Design the lower wall mount for a steel control enclosure, 406.4 mm high and wide, which one person hangs beside a machine in air that carries dust and dripping oil. The mount joins the box's flat back, which is 2 mm mild steel, and must drop from above over a 3/8 in (9.5 mm) bolt already standing in the wall, 16 mm below the back's bottom edge and 131 mm to one side of the box's centre line; a second mount serves the other side, so 6,000 are needed a year. The upper bolts go in afterwards through closed holes, in mounts that hold the back 3 mm off the wall; until then the two lower bolts may carry the whole 34 kg, or 167 N each, and there is 55 mm of free wall below the box.

The installer has to lower a heavy box onto bolts he can hardly see, so this foot has a slot open at the bottom instead of a hole. The slot is 11.1 mm wide, 1.6 mm more than the bolt before paint, and 3 mm radii widen its mouth to 17.1 mm to guide the bolt in. The closed upper bolt holes later keep the box from lifting off.

I laser cut it from 3 mm S235 plate, which welds to the mild steel back and is powder coated with it. That thickness matches the gap at the upper mounts, so the box hangs parallel to the wall. It is ample for the weight alone: 167 N / (9.5 x 3 mm) is about 6 MPa where the foot rests on the bolt. It is not fit to keep the box from tipping. The weight acts about 100 mm out from the wall, so until an upper bolt is in, it tips the box forward with 334 N x 0.1 m, or 33 N m. Left to the two feet, half of that bends each to 16,700 N mm / (50 x 3 x 3 / 6 mm3), about 220 MPa even at its full width, and S235 yields at 235 MPa. The installer must therefore press the box's top edge to the wall, with about 33 N m / 0.42 m = 79 N, until the first upper bolt holds it, and the mounting instructions must say so.

The foot is 50 mm wide. It laps 30 mm behind the back, leaving both sides and the top edge for weld, and reaches 32 mm below the box. An 8 mm eye sits beside the slot.

CAD program (CadQuery, mm):

```python
"""Bottom foot.

x = 0 is the bottom edge of the box's back, and +x points down the wall;
y = 0 is the bolt's line, and z = 0 is the wall's face.
"""

import cadquery as cq

FOOT_T = 3
FOOT_W = 50
FOOT_OUT = 32
FOOT_R = 5
FOOT_LAP = 30  # behind the back
BOLT_HOLE, BOLT_OUT, MOUTH_R = 11.1, 16, 3
EYE_D, EYE_AT = 8, (23, 16.5)


def make_top_foot():
    return (
        cq.Workplane("XY")
        .center((FOOT_OUT - FOOT_LAP) / 2, 0)
        .box(FOOT_OUT + FOOT_LAP, FOOT_W, FOOT_T, centered=(True, True, False))
        .edges("|Z")
        .fillet(FOOT_R)
        .cut(cq.Workplane("XY").center(BOLT_OUT, 0).circle(BOLT_HOLE / 2).extrude(FOOT_T))
    )


# open slot that drops over the bolt
slot = (
    cq.Workplane("XY")
    .center(BOLT_OUT, 0)
    .box(FOOT_OUT, BOLT_HOLE, FOOT_T, centered=(False, True, False))
)
eye = cq.Workplane("XY").center(*EYE_AT).circle(EYE_D / 2).extrude(FOOT_T)

foot = make_top_foot().cut(slot).cut(eye)
foot = (
    foot.edges("|Z")
    .edges(
        cq.selectors.BoxSelector(
            (FOOT_OUT - 1, -BOLT_HOLE / 2 - 1, -1),
            (FOOT_OUT + 1, BOLT_HOLE / 2 + 1, FOOT_T + 1),
        )
    )
    .fillet(MOUTH_R)
)

result = foot
```
